Please design the cap that closes a gripper's air cylinder and takes its hoses. Datum: the bore's centre on the barrel's rear face, y sideways, z up.

- Barrel: 50 wide, 56 high, bore 44 mm. Flutes 0.4 mm deep run along both sides at z ±17, and the cap continues them.
- Piston: an 18 mm boss on it must stop against the cap 5 mm inside the bore.
- Screws: four M5 × 60 cap screws at y ±18, z ±21. Their threads begin 50 mm ahead of the face and are 7.3 mm deep.
- Dowel: 4 mm, at (11, 23.8), standing out 4.5 mm.
- Air passage: 3.2 mm, at (8, -24.6), with its O-ring seated in the barrel.
- Fittings: two R1/8 taper elbows from behind, needing up to 7.4 mm of full thread. The upper feeds the bore, the lower the passage.

Air is 6 bar at most, in an oily press shop. Stay within 15 mm behind the face. 800 a year.

At 6 bar the air pushes the cap with 0.6 × 1,521 = 912 N, which is little for four M5 screws. The ports and air ways decide the shape. I mill it from 6061 and anodise it.

A 5 mm spigot enters the bore and is the piston's stop. Its groove leaves 1.6 mm for a 2 mm O-ring cord, a 20% squeeze. The plate is 10 mm thick. The screw heads sink 6 mm, so 4 mm stays under them and 6 mm of thread is engaged.

The ports need 8 mm of full thread and a 10.8 mm hole, which would break through the plate. A pad 2 mm high round them leaves a 1.2 mm floor. The upper port opens into the bore through a 3.2 mm hole in the spigot. The lower one lies outside the line of the passage, so a cross hole from the underside joins the two, and a pressed plug shuts its mouth.

The model, in CadQuery:

```python
"""Rear cap. x = 0 is the face that lies on the barrel."""

from math import radians, tan
import cadquery as cq

BODY_W = 50
BODY_H = 56
CAP_R = 7
FLUTE_Z, FLUTE_R, FLUTE_DEPTH = 17, 1, 0.4
SIDE, TOP = BODY_W / 2, BODY_H / 2
CAP_T = 10
LEAD_IN = 0.4
BORE = 44
SPIGOT_D, SPIGOT_L, CAP_GROOVE, CAP_GROOVE_AT = BORE - 0.1, 5, (BORE - 3.2, 2.6), 1.1
TIE_Y = SIDE - CAP_R
TIE_Z = TOP - CAP_R
TIE_SINK = 6
DOWEL_SLIP = 4.05
DOWEL_HOLE = 5.5
CLOCK_AT = (11, 23.8)  # the dowel that clocks the cap on the barrel
PORT_D = 9.73
PORT_Z = 19
PORTS = [(0, PORT_Z), (2, -PORT_Z)]  # the lower one lies toward its air way
PORT_PAD, PORT_PAD_H = (17, 50, 6), 2  # a raised pad gives the ports their depth
PORT_DRILL, PORT_DEPTH, PORT_THREAD = 8.8, 10.8, 9.4  # a bottoming tap leaves 8 of full thread; R1/8 needs 7.4 at most
WAY_D = 3.2
WAY_AT = (8, -24.6)
FEED_Z = 17
FEED_DEPTH = 4.5
CAP_WAY_AT = (3, 6.8)
CROSS_WAY_DEPTH = 10
PLUG_D = 4
PLUG_L = 1.8
CAP_EDGE_R = 1.5
CLEAR = {2.5: 2.9, 3: 3.4, 5: 5.5, 8: 9}
M5_SINK = 9
DRILL_POINT = 140
BOTH = (1, -1)


def spots(points, out):
    """Places on a face whose outward normal is out."""
    return [cq.Plane(origin=point, normal=out).location for point in points]


def drilled(d, depth, mouth=0.0, point=DRILL_POINT):
    """What a drill takes out below z = 0, with its point and a 90 degree mouth of that diameter."""
    rim = [(mouth / 2, 0), (d / 2, (d - mouth) / 2)] if mouth else [(d / 2, 0)]
    tip = (0, -depth - d / 2 / tan(radians(point / 2)))
    return (
        cq.Workplane("XZ")
        .polyline([(0, 0), tip, (d / 2, -depth), *rim[::-1]])
        .close()
        .revolve(360, (0, 0), (0, 1))
    )


def seat(d, depth, lead=LEAD_IN):
    """A flat-bottomed bore with its lead-in."""
    return drilled(d, depth, d + 2 * lead if lead else 0, 180)


def reamed(d, depth):
    """A blind reamed hole in its drill's hole."""
    return drilled(round(d - 0.2, 1), depth + 0.6).union(seat(d, depth, 0.3))


def cut(part, tool, points, out):
    """Sinks a hole into the part, at each point of a face."""
    for spot in spots(points, out):
        part = part.cut(tool.val().moved(spot))
    return part


def cross_way():
    """An air way from the underside, with the seat of its plug."""
    return drilled(WAY_D, CROSS_WAY_DEPTH).union(reamed(PLUG_D, PLUG_L))


def ties(x):
    return [(x, a * TIE_Y, b * TIE_Z) for a in BOTH for b in BOTH]


cap = (
    cq.Workplane("YZ")
    .rect(BODY_W, BODY_H)
    .extrude(CAP_T)
    .edges("|X")
    .fillet(CAP_R)
    .faces(">X")
    .edges()
    .fillet(CAP_EDGE_R)
)
flutes = (
    cq.Workplane("YZ")
    .rarray(2 * (SIDE + FLUTE_R - FLUTE_DEPTH), 2 * FLUTE_Z, 2, 2)
    .circle(FLUTE_R)
    .extrude(CAP_T)
)
cap = cap.cut(flutes)

pad_w, pad_h, pad_r = PORT_PAD
pad = (
    cq.Workplane("YZ", origin=(CAP_T, 0, 0))
    .rect(pad_w, pad_h)
    .extrude(PORT_PAD_H)
    .edges("|X")
    .fillet(pad_r)
)
cap = cap.union(pad)

# spigot with its O-ring groove
spigot = (
    cq.Workplane("YZ")
    .circle(SPIGOT_D / 2)
    .extrude(-SPIGOT_L)
    .faces("<X")
    .edges()
    .chamfer(LEAD_IN)
)
groove = (
    cq.Workplane("YZ", origin=(-CAP_GROOVE_AT, 0, 0))
    .circle(BORE / 2)
    .circle(CAP_GROOVE[0] / 2)
    .extrude(-CAP_GROOVE[1])
)
cap = cap.union(spigot).cut(groove)

cap = cut(cap, seat(CLEAR[5], CAP_T, 0).union(seat(M5_SINK, TIE_SINK, 0)), ties(CAP_T), (1, 0, 0))
cap = cut(
    cap,
    seat(PORT_DRILL, PORT_DEPTH, 0).union(seat(PORT_D, PORT_THREAD, 0.2)),
    [(CAP_T + PORT_PAD_H, *at) for at in PORTS],
    (1, 0, 0),
)
# Both feeds leave their ports under the fittings' ends
cap = cut(cap, drilled(WAY_D, SPIGOT_L + FEED_DEPTH), [(-SPIGOT_L, 0, FEED_Z)], (-1, 0, 0))
cap = cut(cap, drilled(WAY_D, FEED_DEPTH), [(0, *WAY_AT)], (-1, 0, 0))
cap = cut(cap, cross_way(), [(*CAP_WAY_AT, -TOP)], (0, 0, -1))
cap = cut(cap, reamed(DOWEL_SLIP, DOWEL_HOLE), [(0, *CLOCK_AT)], (-1, 0, 0))

result = cap
```
